A door slows and stops when this part, carried on an arm at its rear, passes under fixed switches and sensors.

x runs back from the door's rear face, y from the arm's middle, heights from the running surface, which this part must provide at 0.
- Arm: an upright plate under this part, from x 70 to 420.
- Door shut: two rollers press at x 72, y ±27. Door open: one presses at x 418, y −33. Rollers are 12 in diameter and 9 wide, hang 4 low when free, and have 6 of travel.
- Two inductive sensors, 50 long and 28 wide, at y −30, 4 above the surface. One is over x 165 when the door is shut, the other over x 325 when it is open, and each must respond 100 of travel before that.
- Rollers are met at 8 mm/s.
- 12 a year.

The sensors decide the length. The flat runs from x 65 to 425, so its ends reach them 100 mm before each stop. The rollers then rest 7 mm inside the ends, about 5 mm past the rounding of the bends.

Rollers arrive from the side, 4 mm too low, so each end slopes down. A ramp 30 long at 25 degrees drops 12.7 mm: it catches the roller well below its centre and lifts it gently. The 4 mm lift leaves 2 mm of the switch's travel for height errors.

The width is 94, symmetric about the arm. The sensors' outer edges lie at 44, so 3 mm of steel remains beyond them.

S235 gives the inductive sensors their full range, which stainless steel or aluminium would shorten, and welds to the arm. At 4 mm thick it stays straight where it overhangs the arm by 45 mm. It is laser cut and bent twice, and needs no holes.

The model, in build123d:

```python
"""Cam."""

import math
from build123d import *

BEND_R = {2: 2, 3: 3, 4: 4, 5: 5, 6: 8}  # inside radius for each sheet thickness
CAM_FLAT = (65, 425)
CAM_RAMP = 30
CAM_ANGLE = 25
CAM_W = 94
CAM_T = 4


def folded(plane, t, *corners):
    """The section of a folded sheet, which lies to the left of the line through the corners."""
    points = [Vector(*corner) for corner in corners]
    lefts = [Vector(0, 0, 1).cross(b - a).normalized() for a, b in zip(points, points[1:])]
    across = [p + (m + n) * (t / (1 + m.dot(n))) for p, m, n in zip(points, lefts[:1] + lefts, lefts + lefts[-1:])]
    with BuildSketch(plane) as section:
        Polygon(*points, *reversed(across), align=None)
        for p, q, m, n in zip(points[1:], across[1:], lefts, lefts[1:]):
            outer, inner = (p, q) if m.cross(n).Z > 0 else (q, p)
            fillet(section.vertices().sort_by_distance(outer)[0], BEND_R[t] + t)
            fillet(section.vertices().sort_by_distance(inner)[0], BEND_R[t])
    return section.sketch


run, drop = CAM_RAMP * math.cos(math.radians(CAM_ANGLE)), CAM_RAMP * math.sin(math.radians(CAM_ANGLE))
with BuildPart() as cam:
    extrude(folded(Plane.XZ, CAM_T, (CAM_FLAT[1] + run, -drop), (CAM_FLAT[1], 0), (CAM_FLAT[0], 0), (CAM_FLAT[0] - run, -drop)), CAM_W / 2, both=True)

result = cam.part
```
